A pneumatic press has a round ram, and this part must keep it from turning by half a degree when the work twists the tool with up to 1.5 N m. It stands on a link clamped to the ram, 57 mm behind the ram's axis, where an M6 screw comes up 9.65 mm through the link; with the ram down, a fixed bronze bush of 12 mm bore lies from 158.5 to 172 mm above the link, and the ram rises 125 mm from there at 300 mm/s, past a cylinder whose side is 19.5 mm from this part's axis. The press works among dust and metal chips, the bush is greased weekly, and 300 parts are needed a year.

Both play and bending let the ram turn, and the worst case is with the ram down, when the bush is farthest from the link. A torque of 1.5 N m puts 1.5 / 0.057 = 26 N on the rod at the bush. An 11.9 mm rod then bends 26 × 158.5³ / (3 × 206,000 × 984) = 0.17 mm, which is 0.17 degree at the ram. The 0.1 mm of play in the bush adds 0.1 degree, and the rest is left for the link. A 10 mm rod would bend twice as far and use up nearly all of the half degree.

The rod is 170 mm long, so 11.5 mm of it is still in the bush at the bottom of the stroke. C45 is ground and hard chromed to slide in bronze among dust.

The foot is faced square and tapped M6, 12 mm deep, so the screw draws the whole end face onto the link and cannot bottom. A 1 mm chamfer on top leads the rod into the bush.

The model, in CadQuery:

```python
"""Guide rod. A screw from below draws its whole end face onto the link"""

import cadquery as cq

M6 = 6
GUIDE_D = 12
GUIDE_PLAY = 0.1
GUIDE_L = 170
GUIDE_TAP_DEPTH = 12
GUIDE_CORE_D = 5
GUIDE_CORE_DEPTH = 15


def section(*points):
    """Half section (radius, z) of a round piece."""
    return cq.Workplane("XZ").polyline(points).close()


def tapped_end(thread, depth, core_d, core_depth):
    """Half section of a blind tapped hole, from z = 0 upward."""
    return section((0, 0), (thread / 2, 0), (thread / 2, depth), (core_d / 2, depth), (core_d / 2, core_depth), (0, core_depth + 0.3 * core_d))


rod = (
    cq.Workplane("XY")
    .circle((GUIDE_D - GUIDE_PLAY) / 2)
    .extrude(GUIDE_L)
    .faces(">Z")
    .edges()
    .chamfer(1)
    .cut(tapped_end(M6, GUIDE_TAP_DEPTH, GUIDE_CORE_D, GUIDE_CORE_DEPTH).revolve(360, (0, 0, 0), (0, 1, 0)))
    .faces("<Z")
    .edges()
    .chamfer(0.3)
)

result = rod
```
